The control panel of a bench evaporator needs a console at the left front of the cast base, to carry it, lead its cable up and look tidy from all sides; 3,000 a year, wiped with ethanol. In mm from the column's midline (x, right), the flask's axis (y, back) and the base's deck, the panel's steel stand has a flat foot 62 up, from x = -72 to 74 and y = -119 to -64, with its right rear corner cut off from (74, -113) to (36, -64). The foot has screw holes at (±25, -98) and a cable hole at (-42, -76), and a 4 mm cable comes through the deck straight below that. The deck offers M4 threads at (±48, -108) and (10, -82) and ends at x = -75 and at a front edge curving from (-75, -134) to (110, -174), while a bath 284 mm across stands at (195, 0); panel and stand weigh about 1 kg, and keys are pressed with 1.6 N up to 86 mm above the foot.

This is a light load on a visible cover, so I chose a PC-ABS moulding with walls of about 3 mm, thinning to 2.3 mm at the bottom edge of the sloping front. It is open below and its sides lean inward toward the top, so it leaves the mould upward. Only a cable runs inside, which needs no vents, so the front wall is closed: slots there would let ethanol in and need side cores.

The plan follows the base's curved front. Its right rear corner is cut off diagonally, which keeps it at least 3.5 mm clear of the bath.

Three wells run from the top down to the deck, each with a 3 mm floor for an M4 screw. They act as columns under the panel, and the screws are driven from above. The stand's foot then covers the wells and their screws.

Two bosses, 50 mm apart under the top, take tapping screws for the stand. A key press gives only 1.6 x 86 = 138 N·mm there. A 12 mm hole in the top lies straight above the cable's hole in the deck, so the cable runs up without a bend.

The model, in build123d:

```python
"""Console. x and y are the brief's; z is from the bench, with the base's deck at 48."""

from math import radians, tan
from build123d import *

CUT = Mode.SUBTRACT


def slope(length, angle):
    return length * tan(radians(angle))


def grid(xs, ys):
    return [(x, y) for x in xs for y in ys]


def facing(point, way):
    return Plane(origin=point, z_dir=way).location


DECK = 48
WALL = 3
CONSOLE_TOP, CONSOLE_BACK = 110, -60
CONSOLE_SCREWS, STAND_SCREWS = [(-48, -108), (48, -108), (10, -82)], grid((-25, 25), (-98,))
CABLE_HOLES, CABLE_HOLE_D = [(-42, -76), (-42, 165)], 12


def outline(points):
    """A face through points: (x, y, R) rounds that corner, (x, y, xm, ym) arrives by an arc through (xm, ym)."""
    with BuildSketch(mode=Mode.PRIVATE) as sketch:
        with BuildLine():
            for a, b in zip(points, points[1:] + points[:1]):
                ThreePointArc(a[:2], b[2:], b[:2]) if len(b) == 4 else Line(a[:2], b[:2])
        make_face()
        for x, y, radius in (p for p in points if len(p) == 3):
            fillet(sketch.vertices().sort_by_distance((x, y, 0))[0], radius)
    face = sketch.sketch.face()
    return face if face.normal_at().Z > 0 else -face


def posts(points, d, z0, z1, taper=0, plane=Plane.XY, mode=Mode.ADD):
    """Round bosses of diameter d at z0, narrowing by their draft toward z1."""
    h = abs(z1 - z0)
    post = Solid.make_cone(d / 2, d / 2 - slope(h, taper), h) if taper else Solid.make_cylinder(d / 2, h)
    add([facing(plane.from_local_coords((x, y, z0)), plane.z_dir * (z1 - z0)) * post for x, y in points], mode=mode)


def bores(points, d, z0, z1, taper=0, plane=Plane.XY):
    posts(points, d, z0, z1, taper, plane, CUT)


def level(z, left, right, y_left, y_right, bulge, inset):
    a, b = (left + inset, y_left + inset), (right - inset, y_right + inset)
    return Pos(0, 0, z) * outline([a, (*b, (a[0] + b[0]) / 2, (a[1] + b[1]) / 2 - bulge), (b[0], -116 - inset / 2),
                                   (right - 42 - inset / 2, CONSOLE_BACK - inset - slope(z - DECK, 2)),
                                   (a[0], CONSOLE_BACK - inset - slope(z - DECK, 2))])

with BuildPart() as console:
    for inset, mode in ((0, Mode.ADD), (WALL, CUT)):
        loft([level(DECK, -74, 100, -133, inset / 2 - 172, 9, inset), level(61 - inset / 2, -73.6, 95, -127, -153, 5, inset),
              level(CONSOLE_TOP - inset, -72.4, 78 + inset / 3, -125, -138, 2, inset)], ruled=True, mode=mode)
    posts(CONSOLE_SCREWS, 17, CONSOLE_TOP - WALL, DECK, 1)  # screw wells
    bores(CONSOLE_SCREWS, 12, CONSOLE_TOP, DECK + WALL, 1)
    bores(CONSOLE_SCREWS, 4.5, DECK, DECK + WALL)
    posts(STAND_SCREWS, 7.5, CONSOLE_TOP - WALL, CONSOLE_TOP - 14, 1)
    bores(STAND_SCREWS, 2.9, CONSOLE_TOP, CONSOLE_TOP - 12, 0.5)
    bores(CABLE_HOLES[:1], CABLE_HOLE_D, CONSOLE_TOP - WALL, CONSOLE_TOP, 1)

result = console.part
```
